Each year 80 toothed wheels are needed to drive the rubber tracks of a 540 kg robot through grit and water, with up to 640 N m at about 120 rpm. The track has a pitch of 72 mm along its cords, which lie 7 mm outside its inner face; between its links are windows 36 mm long and 20 mm wide, and two rows of guide lugs leave 24 mm between them. The wheel bolts to a hub with a 64 mm pilot and six M10 threads on an 88 mm circle, and about 276 mm of pitch diameter suits the gearing.

The tooth count follows from the track: 276 x pi / 72 gives twelve. The track rests between the teeth at a radius of 131 mm, which puts its cords at 138 mm, close to the 137.5 mm that twelve pitches ask for.

Grit wears the flanks, so I cut the wheel from 15 mm plate of 450 HB. The laser shapes the teeth without hard milling, and only the 64 mm bore and the screw holes are machined. The thickness leaves 2.5 mm on each side in the windows.

Each tooth is about 30 mm long at its root, 22 mm at its tip and 9 mm high. It enters the 36 mm window with room for mud, and the flanks are steep enough that the track doesn't climb at peak torque. One tooth alone would see 640 / 0.1375 = 4.65 kN, only about 19 MPa at its root. Wear sets the size, not strength. Six 40 mm holes lighten the web.

The part in build123d (millimetres):

```python
"""Sprocket."""

import math
from functools import cache
from build123d import *

CLEAR = {3: 3.4, 4: 4.5, 5: 5.5, 6: 6.6, 8: 9, 10: 11, 12: 13.5, 20: 22}
TEETH = 12
ROOT_R = 131
TIP_R = 140
SPROCKET_T = 15
CONE_PILOT = 64
CONE_PCD = 88
CHAMBER = 780
HIGH = (Align.CENTER, Align.CENTER, Align.MAX)


def polar(r, degrees):
    return r * math.cos(math.radians(degrees)), r * math.sin(math.radians(degrees))


def ring(pcd, count, start=0, about=(0, 0)):
    return [(about[0] + x, about[1] + y) for x, y in (polar(pcd / 2, start + k * 360 / count) for k in range(count))]


def neighbours(items):
    return zip([items[-1], *items[:-1]], items, [*items[1:], items[0]])


def chamfered(profile):
    """(radius, z) corners of a turned profile that is given as (diameter, z[, chamfer])."""
    corners = []
    for before, (d, z, *size), after in neighbours(profile):
        for other in (before, after) if size else ():
            way = Vector((other[0] - d) / 2, other[1] - z).normalized() * size[0]
            corners.append((d / 2 + way.X, z + way.Y))
        if not size:
            corners.append((d / 2, z))
    return corners


def turned(profile):
    return Face(Wire.make_polygon([(r, 0, z) for r, z in chamfered(profile)]))


def closed(runs):
    """A face from arcs (three points) and corners (one point), joined by straight lines."""
    edges = []
    for _, run, after in neighbours(runs):
        if len(run) == 3:
            edges.append(Edge.make_three_point_arc(*run))
        if (after[0] - run[-1]).length > 1e-6:
            edges.append(Edge.make_line(run[-1], after[0]))
    face = Face(Wire(edges))
    return face if face.normal_at().Z > 0 else -face


def holes(points, d, plane=Plane.XY, depth=None):
    """Holes along the plane's normal: through, or so deep below the plane."""
    with Locations(*[plane.location * Pos(*p) for p in points]):
        Cylinder(d / 2, depth or 2 * CHAMBER, align=HIGH if depth else Align.CENTER, mode=Mode.SUBTRACT)


def reamed(point, d, low, high, edge=0.5):
    """A bore along z with a lead-in at each end."""
    profile = [(0, low), (d + 2 * edge, low), (d, low + edge), (d, high - edge), (d + 2 * edge, high), (0, high)]
    revolve(Pos(*point) * turned(profile), Axis((*point, 0), (0, 0, 1)), mode=Mode.SUBTRACT)


@cache
def make_sprocket():
    step = 360 / TEETH
    flanks = [(ROOT_R, -6.5), (TIP_R, -4.5), (TIP_R, 4.5), (ROOT_R, 6.5)]  # steep enough that the track doesn't climb them at peak torque
    runs = []
    for k in range(TEETH):
        points = [Vector(*polar(r, k * step + a)) for r, a in flanks]
        runs += [[points[1], Vector(*polar(TIP_R, k * step)), points[2]], [points[3], Vector(*polar(ROOT_R, (k + 0.5) * step)), Vector(*polar(ROOT_R, (k + 1) * step + flanks[0][1]))]]
    with BuildPart() as sprocket:
        extrude(closed(runs), SPROCKET_T)
        reamed((0, 0), CONE_PILOT, 0, SPROCKET_T, 0.6)
        holes(ring(CONE_PCD, 6, 30), CLEAR[10])
        holes(ring(186, 6), 40)
    return sprocket.part


result = make_sprocket()
```
